This piece sets the gap between two quartz discs in a furnace baffle, and carries the thread that holds the baffle together.

Measure from the upper face of the lower disc, z = 0. The upper disc's lower face is at z = 31 mm. Both discs are 3.5 mm thick within 0.02 mm, with 17 mm holes on this piece's axis, chamfered 0.3 mm. They must be located but never squeezed.

A bought alumina M12 stud runs right through and has to be fixed in the piece. An alumina nut, 18 mm across flats, tightens against each end. Allow 1,000 N of clamp and 3 N m of torque, held by a 21 mm open spanner with jaws about 10 mm thick.

It works in vacuum and process gas at up to 1,050 °C, and no metal or organic material is allowed. We build 600 a year, two to a baffle, and each pair must match in length.

The clamp has to bypass the quartz, so the piece reaches through both discs and takes the nuts on its own ends. Alumina suits the heat and grows with the stud. A tube is pressed isostatically, cut green, fired, and ground where it seats, in pairs equal within 0.02 mm.

The body is 31 mm long and 24 mm in diameter. At each end a 16.5 mm spigot stands out 3.6 mm, 0.1 mm more than a disc's thickness, so the disc stays free. In diameter it has 0.5 mm of play, of which growth takes 0.13 mm. A 0.3 mm radius at its root clears the disc's chamfer.

The bore is 12.4 mm, which leaves 0.2 mm all round for alumina cement and absorbs the scatter of firing. The spigot wall is then 2.05 mm, and 1,000 N on its 66 mm² end is 15 MPa.

Two flats, 20.7 mm across and 21 mm long, take the spanner.

The part in build123d (millimetres):

```python
"""Spacer. With its stud, a standoff that is male at both ends: its flats hold it while the nuts are tightened."""

from build123d import *

DISC_T = 3.5  # ground, within 0.02
POST_HOLE_D = 17
POST_D = 24
POST_CHAMFER = 0.4
FLATS_UNDER = 0.3  # under the spanner's size, so that it goes on after firing
SPACER_L, SPACER_AF, SPACER_FLAT_L = 31, 21 - FLATS_UNDER, 21
CORNER_R = 0.5  # at the ends of the spanner flats
SPIGOT_D = POST_HOLE_D - 0.5  # grows 0.13 more than its hole at 1050 C
SPIGOT_L = DISC_T + 0.1
SPIGOT_EDGE = 0.3  # chamfer at its end and radius at its root
STUD_D = 12
CEMENT = 0.2


def post(length, across_flats, flat_length):
    """A chamfered length of post with two spanner flats at its middle."""
    with BuildPart() as body:
        with BuildSketch():
            Circle(POST_D / 2)
        extrude(amount=length)
        chamfer(body.edges().filter_by(GeomType.CIRCLE), POST_CHAMFER)
        with BuildSketch(Plane.YZ):
            with Locations((0, length / 2)), GridLocations(across_flats + POST_D, 0, 2, 1):
                RectangleRounded(POST_D, flat_length, CORNER_R)
        extrude(amount=POST_D / 2, both=True, mode=Mode.SUBTRACT)
    return body.part


with BuildPart() as spacer:
    add(post(SPACER_L, SPACER_AF, SPACER_FLAT_L))
    with BuildSketch(Plane.XY.offset(-SPIGOT_L)):
        Circle(SPIGOT_D / 2)
    extrude(amount=SPACER_L + 2 * SPIGOT_L)
    roots = spacer.edges().filter_by(GeomType.CIRCLE).filter_by(lambda edge: edge.radius == SPIGOT_D / 2)
    fillet(roots.sort_by(Axis.Z)[1:3], SPIGOT_EDGE)
    Hole(STUD_D / 2 + CEMENT)
    ends = spacer.edges().group_by(Axis.Z)
    chamfer(ends[0] + ends[-1], SPIGOT_EDGE)

result = spacer.part
```
